Hung through the 5 mm steel cover of an oil-filled transformer, this part carries a tap switch's 18 contacts at 10 kV, at least 30 mm from the cover, and guides the shaft turned among them with 3 N m. The cover's hole is 30.4 mm with two flats 26.4 mm apart, and that of an 8 mm dial, keyed on top, is 30.2 mm with flats 26.2 mm apart; a gasket 32 × 43 mm under the cover is squeezed from 4 to 3.2 mm, and the shaft is 21.9 mm thick, with an O-ring 3 mm below the cover's top face, and 16 mm from 2.7 mm above it. On the shaft, a clip rests on this part's top end, 26 mm above the cover's top face, and a 28 mm hub reaches up to 40 mm below that face. The contacts have 17 mm long bodies, 10.5 mm square necks above them, M6 studs ending 15 mm above the bodies, and 5 mm wide lugs pointing outward, and stand at 55 mm radius in three groups of six, 18° apart, centred 90°, 210° and 330° from a flat's normal; oil reaches 100 °C, and 1,500 are needed yearly.

One piece has to insulate, seal and locate, so it is injection moulded in glass-filled PBT, with 0.75° of draft and walls of 3 to 4.5 mm in its bell, disc and fence, but only 2 mm over the contacts' pockets.

A bell lowers the contact disc to 55 mm below the cover's top face. The studs rise 15 mm from there, which leaves 55 − 15 − 5 = 35 mm of oil under the steel. Square pockets stop the contacts from turning. A fence 20 mm deep round them has a 5.5 mm slot for each lug, so that lugs can't swing toward their neighbours.

A rim 3.2 mm high round the gasket lands on the cover and so sets the squeeze. The neck's flats key cover and dial alike; above them an M24 × 1.5 thread takes the nut that draws everything together.

The O-ring runs in a 22 mm bore. Above it the bore narrows to 16.2 mm, and the step keeps the shaft from being pushed out. Thread and seal bore have no draft, and are turned after moulding.

CAD program (FreeCAD, mm):

```python
"""Switch base. The rim round its seat lands on the cover when the gasket is squeezed. The thread on its nose is cut after moulding."""

from math import radians, sin, tan

import FreeCAD as App
import Part
from FreeCAD import Vector

RELIEF_W = 3
RELIEF_DEPTH = 1.15
ROOT_R = 1
SQUEEZED = 0.8  # a flat seal's seat, as a share of its free thickness
COVER_T = 5
SEAT_T = 4
SEAT = SQUEEZED * SEAT_T
TAP_STEP = 18
TAPS = 5
DIAL_T = 8
SWITCH_NECK_D = 30
SWITCH_FLAT = 13
SWITCH_NECK_TOP = 26
SWITCH_BORE = 22
SWITCH_LIP_D = 16.2
SWITCH_LIP_T = 23
SWITCH_THREAD = 24
REGISTER_TOP = DIAL_T - 0.5
SWITCH_SEAT, DRAFT = -COVER_T - SEAT, 0.75  # degrees, on the mouldings
SHUT_OFF = 4  # degrees, on the edges of a gap in a moulded wall, where the mould's halves shut on each other
DISC_D, DISC_Z, DISC_T, CONTACT_HOLE_D, SWITCH_SEAT_D, BELL_D, BELL_WALL = 130, -55, 4.5, 6.2, 50, 67, 3.5
SQUARE_W, SQUARE_H, SQUARE_PLAY = 10.5, 2.5, 0.4  # each contact's square neck lies in a pocket of the disc
FENCE_R, FENCE_H, FENCE_SLOT_W, FENCE_SLOT_H = 61.5, 20, 5.5, 4  # the fence round the contacts has a slot for each lug
CONTACT_R = 55
SECTORS = (210, 90, 330)
SEAT_RIM_T = 1.5
SIDES = (-1, 1)


def profile(*corners):
    """A closed outline through corners (u, v), or (u, v, radius) where it is rounded."""
    points = [Vector(corner[0], 0, corner[1]) for corner in corners]
    stops = []
    for i, corner in enumerate(corners):
        point = points[i]
        if len(corner) == 2:
            stops.append((point,))
            continue
        radius = corner[2]
        back = (points[i - 1] - point).normalize()
        ahead = (points[(i + 1) % len(points)] - point).normalize()
        half = back.getAngle(ahead) / 2
        run = radius / tan(half)
        middle = point + (back + ahead).normalize() * (radius / sin(half) - radius)
        stops.append((point + back * run, middle, point + ahead * run))
    edges = []
    for i, stop in enumerate(stops):
        edges.append(Part.LineSegment(stops[i - 1][-1], stop[0]).toShape())
        if len(stop) == 3:
            edges.append(Part.Arc(*stop).toShape())
    return Part.Face(Part.Wire(edges))


CONTACT_ANGLES = [[sector + (k - TAPS / 2) * TAP_STEP for k in range(TAPS + 1)] for sector in SECTORS]
CONTACT_SPOTS = [App.Placement(Vector(), App.Rotation(Vector(0, 0, 1), angle)) * App.Placement(Vector(CONTACT_R, 0, DISC_Z), App.Rotation())
                 for sector in CONTACT_ANGLES for angle in sector]


def switch_bell(bore_top, bore_mouth):
    """The base's inside, from its lip down to the disc; the shaft's bore is given by its two radii."""
    step = SWITCH_NECK_TOP - SWITCH_LIP_T
    return [(SWITCH_LIP_D / 2, SWITCH_NECK_TOP), (SWITCH_LIP_D / 2 + 0.25, step), (bore_top, step, ROOT_R), (bore_mouth, SWITCH_SEAT - 1),
            (SWITCH_BORE / 2 + 1, SWITCH_SEAT - DISC_T), (SWITCH_SEAT_D / 2 - BELL_WALL, SWITCH_SEAT - DISC_T, ROOT_R), (BELL_D / 2 - BELL_WALL, DISC_Z, DISC_T)]


def switch_fence():
    """The fence's inside, from the disc down to its edge."""
    return [(FENCE_R, DISC_Z, ROOT_R / 2), (FENCE_R + FENCE_H * tan(radians(DRAFT)), DISC_Z - FENCE_H)]


def rectangle(x, length, width, z):
    """A rectangular wire at height z, centred on (x, 0)."""
    a, b = length / 2, width / 2
    return Part.makePolygon([Vector(x - a, -b, z), Vector(x + a, -b, z), Vector(x + a, b, z), Vector(x - a, b, z), Vector(x - a, -b, z)])


def flared_block(x, length, width, top, height, angle):
    """A block that widens downward from its top by the angle on each side."""
    flare = 2 * height * tan(radians(angle))
    return Part.makeLoft([rectangle(x, length, width, top), rectangle(x, length + flare, width + flare, top - height)], True, True)


def contact_keys():
    """The pocket that keeps a contact from turning, and the slot that keeps its lug pointing outward."""
    pocket = flared_block(0, SQUARE_W + SQUARE_PLAY, SQUARE_W + SQUARE_PLAY, SQUARE_H, SQUARE_H, DRAFT)
    slot = flared_block(FENCE_R - CONTACT_R, 2 * DISC_T, FENCE_SLOT_W, FENCE_SLOT_H - FENCE_H, FENCE_SLOT_H, SHUT_OFF)
    return [pocket, slot]


def switch_body(bore_top, bore_mouth, *nose):
    """The base with a nose of the given corners. Under the nose, the neck's two flats key it to the cover and to the dial."""
    neck, top, lean = SWITCH_NECK_D / 2, DISC_Z + DISC_T, (REGISTER_TOP - SWITCH_SEAT) * tan(radians(DRAFT))
    r = SWITCH_SEAT_D / 2
    rim = [(r, SWITCH_SEAT), (r - 0.1, -COVER_T), (r - SEAT_RIM_T, -COVER_T), (r - SEAT_RIM_T - 0.1, SWITCH_SEAT, ROOT_R / 2)]
    flat = [(SWITCH_FLAT, SWITCH_SEAT, ROOT_R), (neck + 2, SWITCH_SEAT), (neck + 2, REGISTER_TOP), (SWITCH_FLAT - lean, REGISTER_TOP)]
    outline = profile(*switch_bell(bore_top, bore_mouth), *switch_fence(), (DISC_D / 2, DISC_Z - FENCE_H), (DISC_D / 2 - 0.4, top, 2 * ROOT_R),
                      (BELL_D / 2, top, 2 * ROOT_R), *rim, (neck, SWITCH_SEAT, ROOT_R), (neck - lean, REGISTER_TOP), *nose)
    piece = outline.revolve(Vector(0, 0, 0), Vector(0, 0, 1), 360)

    flats = []
    for s in SIDES:
        side = profile(*[(s * x, *rest) for x, *rest in flat])
        flats.append(side.translated(Vector(0, -SWITCH_FLAT, 0)).extrude(Vector(0, 2 * SWITCH_FLAT, 0)))
    piece = piece.cut(flats).removeSplitter()

    hole = Part.makeCylinder(CONTACT_HOLE_D / 2, 4 * DISC_T, Vector(0, 0, -2 * DISC_T))
    tools = [hole] + contact_keys()
    return piece.cut([tool.transformed(spot.toMatrix()) for spot in CONTACT_SPOTS for tool in tools]).removeSplitter()


crest, root, relief = SWITCH_THREAD / 2, SWITCH_THREAD / 2 - RELIEF_DEPTH, REGISTER_TOP + RELIEF_W

result = switch_body(SWITCH_BORE / 2, SWITCH_BORE / 2, (root, REGISTER_TOP), (root, relief), (crest, relief), (crest, SWITCH_NECK_TOP - RELIEF_DEPTH), (root, SWITCH_NECK_TOP))
Part.show(result)
```
